- A fixed guard that keeps hands, reaching in through a wheel arch or a service door, away from a fan shaft and its belts.
- Datum: the rear face of a front shield (x aft) and the lower of its two screws (z up).
- The front shield has M6 threads facing aft at z 0 and 50, 21 mm outboard of the rear bracket's face.
- The rear bracket has M6 threads facing outboard at x 381, z 50 and 165.
- A control box closes the space behind the guard from below: its lid reaches up to z −19 and to 4 mm inboard of the bracket's face, from x 2 to 358.
- The fan shaft runs the whole length at z 115, 304 mm inboard of the bracket's face. The nearest turning part that no other guard covers is a pulley that ends at x −9, 86 mm inboard. The fan's impeller, aft of x 392 and from 44 mm inboard, turns behind a wire guard of its own.
- ISO 13857 applies: openings up to 12 mm wide must be 100 mm from moving parts.
- The fan draws air through here, so it should be as open as safety allows.
- Mud, rain, vibration; 200 a year.

A flat wall of 1.5 mm DC01 on the face of the rear bracket does most of the work. Its front edge folds outward into a 36 mm tab that lies against the front shield, so one sheet reaches both sets of threads, which face different ways. Lips of about 14 mm, folded outward along the bottom and inward along the top, stiffen it against a push and against drumming.

For air there are 28 slots of 95 × 11 mm in two rows, about 285 cm² in all. At 11 mm wide they need 100 mm of distance. The first slot starts at x 67, so it is 76 mm aft and 86 mm outboard of the pulley: 115 mm away. The strips between slots are 7 mm wide.

The screw holes are 8 mm for M6, which takes up the error of bends and of two welded supports. Laser and brake suit 200 a year without a die, and powder coating follows.

The part in CadQuery (millimetres):

```python
"""Belt guard. A slotted wall that parts the wheel arch and the service door from shaft and belts. x runs aft, y up, z outward from the rear bracket's face; the brief's datum lies at x 480, y 570."""

import cadquery as cq

WIDE = {4: 5.5, 6: 8, 8: 10, 10: 12}  # holes for screws, by thread, where bends and welds add their error
SKIN = 1.5
SKIN_BEND = 2
SHIELD_XS = (325, 480)
GUARD_X1, GUARD_Z0, GUARD_Z1, GUARD_LIP, GUARD_TAB = 872, 545, 820, 14, 36
GUARD_FRONT_ZS, GUARD_REAR_ZS, GUARD_SCREW_X, GUARD_SCREW_Y = (570, 620), (620, 735), 861, -325
GUARD_SLOT, GUARD_SLOT_PITCH, GUARD_SLOTS_AT = (95, 11), 18, (670, 682)  # ISO 13857: 100 from what turns
BRACKET_Y = -304

x0, relief = SHIELD_XS[1], 8


def folded(plane, u, v, end, s):
    """The section of a bent edge with its outer corner at (u, v); s is the side, 1 or -1, to which both legs run."""
    r = SKIN_BEND + SKIN
    return (
        plane.moveTo(u, end)
        .lineTo(u, v + s * r)
        .tangentArcPoint((s * r, -s * r))
        .lineTo(u + s * relief, v)
        .lineTo(u + s * relief, v + s * SKIN)
        .lineTo(u + s * r, v + s * SKIN)
        .tangentArcPoint((-s * SKIN_BEND, s * SKIN_BEND))
        .lineTo(u + s * SKIN, end)
        .close()
    )


guard = cq.Workplane("XY", origin=(x0 + relief, GUARD_Z0 + relief, 0)).box(
    GUARD_X1 - x0 - relief, GUARD_Z1 - GUARD_Z0 - 2 * relief, SKIN, centered=False
)
tab = folded(cq.Workplane("XZ").workplane(offset=relief - GUARD_Z1), x0, 0, GUARD_TAB, 1)
guard = guard.union(tab.extrude(GUARD_Z1 - GUARD_Z0 - 2 * relief))
for z, v, s, x1 in ((GUARD_Z0, 0, 1, 735), (GUARD_Z1, SKIN, -1, 835)):  # lips
    lip = folded(cq.Workplane("YZ").workplane(offset=x0 + 2 * relief), z, v, s * GUARD_LIP, s)
    guard = guard.union(lip.extrude(x1 - x0 - 2 * relief))

slots = (
    cq.Workplane("XY", origin=(*GUARD_SLOTS_AT, 0))
    .rarray(GUARD_SLOT_PITCH, GUARD_SLOT[0] + 15, 14, 2)
    .slot2D(*GUARD_SLOT, angle=90)
    .extrude(SKIN)
)
rear_holes = (
    cq.Workplane("XY")
    .pushPoints([(GUARD_SCREW_X, z) for z in GUARD_REAR_ZS])
    .circle(WIDE[6] / 2)
    .extrude(SKIN)
)
front_holes = (
    cq.Workplane("YZ", origin=(x0, 0, BRACKET_Y - GUARD_SCREW_Y))
    .pushPoints([(z, 0) for z in GUARD_FRONT_ZS])
    .circle(WIDE[6] / 2)
    .extrude(relief, both=True)
)

result = guard.cut(slots).cut(rear_holes).cut(front_holes)
```
